A cargo drone slings its load from the underside of its battery box. The box's floor is 3 mm sheet, cut through with weight-saving slots, and is strong only near its side walls, 132 mm either side of the middle.

- Datum: the floor's underside, at the middle; y runs across.
- Holes for M5 x 8 button-head screws, put in from above, at y = ±100 and ±117, all on x = 0.
- The load hangs from a shackle with a 10 mm pin and 17 mm between its jaws, on the centre line.
- 300 N, swinging in any direction.
- Tapped holes for other screws lie at x = -12 and must stay clear.
- Outdoors; 200 a year.

The slotted floor must not carry 300 N in its middle, so the bracket is a beam that takes the load out to the screws near the side walls.

It is 248 mm long and 12 mm thick. That fits the shackle's 17 mm jaws and stays 6 mm short of the line of holes at x = -12. It is deepest, 30 mm, at the middle, where the bending peaks, and tapers to 4.5 mm at the ends.

The 12 mm eye gives the pin play to swing. Its centre is 16 mm down, which leaves 10 mm of metal above and 8 mm below. With 150 N at 100 mm each side, the stress there is under 10 MPa. A pull straight fore or aft makes about 35 MPa, so jerks are well covered.

The M5 threads go straight into the beam and hold 5 mm of screw. I mill it from 7075 plate, whose hardness suits these short threads and the rubbing pin.

The model, in FreeCAD:

```python
"""Payload bracket. A beam across the floor, with an eye for the shackle; it hangs from z = 0."""

import math

import FreeCAD as App
import Part
from FreeCAD import Vector

BRACKET_L, BRACKET_T, BRACKET_H, BRACKET_END_H, BRACKET_SCREWS, BRACKET_EYE, BRACKET_EYE_Z = 248, 12, 30, 4.5, (-117, -100, 100, 117), 12, -16


def outline(corners, x):
    """A polygon whose corners are (y, z) or (y, z, radius), on the plane at x."""
    points = [Vector(x, c[0], c[1]) for c in corners]
    turns = []
    for k, (corner, at) in enumerate(zip(corners, points)):
        if len(corner) < 3:
            turns.append((at, None, at))
            continue
        back = (points[k - 1] - at).normalize()
        on = (points[(k + 1) % len(points)] - at).normalize()
        half, radius = back.getAngle(on) / 2, corner[2]
        leg = radius / math.tan(half)
        middle = at + (back + on).normalize() * (radius / math.sin(half) - radius)
        turns.append((at + back * leg, middle, at + on * leg))
    edges = []
    for (start, middle, end), (following, _, _) in zip(turns, turns[1:] + turns[:1]):
        if middle is not None:
            edges.append(Part.Arc(start, middle, end).toShape())
        if (following - end).Length > 1e-6:
            edges.append(Part.LineSegment(end, following).toShape())
    return Part.Face(Part.Wire(edges))


end, low = BRACKET_L / 2, -BRACKET_END_H
profile = outline([(end, 0), (-end, 0), (-end, low, 2), (0, -BRACKET_H - 0.5, 20), (end, low, 2)], -BRACKET_T / 2)
bracket = profile.extrude(Vector(BRACKET_T, 0, 0))

eye = Part.makeCylinder(BRACKET_EYE / 2, BRACKET_T, Vector(-BRACKET_T / 2, 0, BRACKET_EYE_Z), Vector(1, 0, 0))
screws = [Part.makeCylinder(5 / 2, BRACKET_H, Vector(0, y, 0), Vector(0, 0, -1)) for y in BRACKET_SCREWS]
bracket = bracket.cut([eye] + screws)

result = bracket
Part.show(result)
```
